Front wall for the drip pocket of a clean-room dryer, 150 a year. It closes the pocket towards the operator and also locates the lift-off hood above.

Heights are from the wall's lower edge.
- Pocket side walls: inner faces 444.3 mm apart, 365 mm high. The hood's side walls stand on them in the same planes. Both pairs have grooves 1.5 mm deep, open to the front, cut to suit this wall's edges.
- The hood's front apron has its underside at 379 mm.
- Pocket floor: 9.5 mm thick, flush with the lower edge, reaching 1.5 mm past this wall's inner face.

The pocket's panels are polypropylene. If the drain blocks, water rises to 120 mm above the floor before it spills over a dam behind. The outside is wiped daily; the water may carry traces of dilute acid.

Two jobs meet here: a watertight joint to the floor and side walls, and a guide for a hood that comes off. Polypropylene sheet, 6.35 mm thick, welds to the pocket and resists the acid traces.

The panel is 447.3 mm wide, so 1.5 mm of each edge sits in the side grooves. It is 379 mm high, 14 mm more than the pocket's sides. That strip stays unwelded and enters the grooves of the hood's walls, which sets the hood sideways as it comes down and keeps it from sliding forward. The floors of the hood's grooves are 444.3 + 2 × 1.5 = 447.3 mm apart, exactly the panel's width, so a strip of full width has no play there, and a small error in routing or welding jams the hood. I therefore cut the top 14 mm back 0.5 mm at each end, to 446.3 mm; with the hood centred, 1 mm of each edge still sits in the grooves.

Along the lower edge of the inner face I rout a rebate 9.6 mm high and 1.5 mm deep for the floor. It fixes the floor's height for welding and leaves 4.85 mm of wall.

That is the weakest section. With 120 mm of water held by the floor joint alone, the moment is 9,810 × 0.12³ / 6 = 2.8 N mm per mm of width, and 6 × 2.8 / 4.85² = 0.7 MPa. The sheet has ample reserve.

The part in FreeCAD (millimetres):

```python
"""Pocket front."""

import FreeCAD as App
import Part
from FreeCAD import Vector

WALL = 6.35  # 1/4 in polypropylene
PANEL = 9.5  # 3/8 in polypropylene
DADO = 1.5
LOW_Z = 320
HIGH_Z = 685  # top of the pocket's sides, where the hood's begin
WIDTH = 457
INNER = WIDTH - 2 * WALL
HOUSED = INNER + 2 * DADO  # panels that are let into both sides
APRON_Z = 699
WELD_GAP = 0.1
HOOD_PLAY = 0.5  # at each end of the top strip, in the grooves of the hood's walls

top = APRON_Z
inner = 0

part = Part.makeBox(HOUSED, top - LOW_Z, WALL, Vector(-HOUSED / 2, 0, 0))

# The strip above the pocket's sides is cut back at both ends, so that the hood comes off freely.
for end in (-HOUSED / 2, HOUSED / 2):
    part = part.cut(Part.makeBox(
        2 * HOOD_PLAY,
        2 * (top - HIGH_Z),
        2 * WALL,
        Vector(end - HOOD_PLAY, HIGH_Z - LOW_Z, -WALL / 2),
    ))

# A shallow rebate in the inner face, for the edge of another panel.
housing = Part.makeBox(
    HOUSED + 2 * WELD_GAP,
    PANEL + 2 * WELD_GAP,
    2 * DADO,
    Vector(-HOUSED / 2 - WELD_GAP, -WELD_GAP, inner - DADO),
)

result = part.cut(housing)
Part.show(result)
```
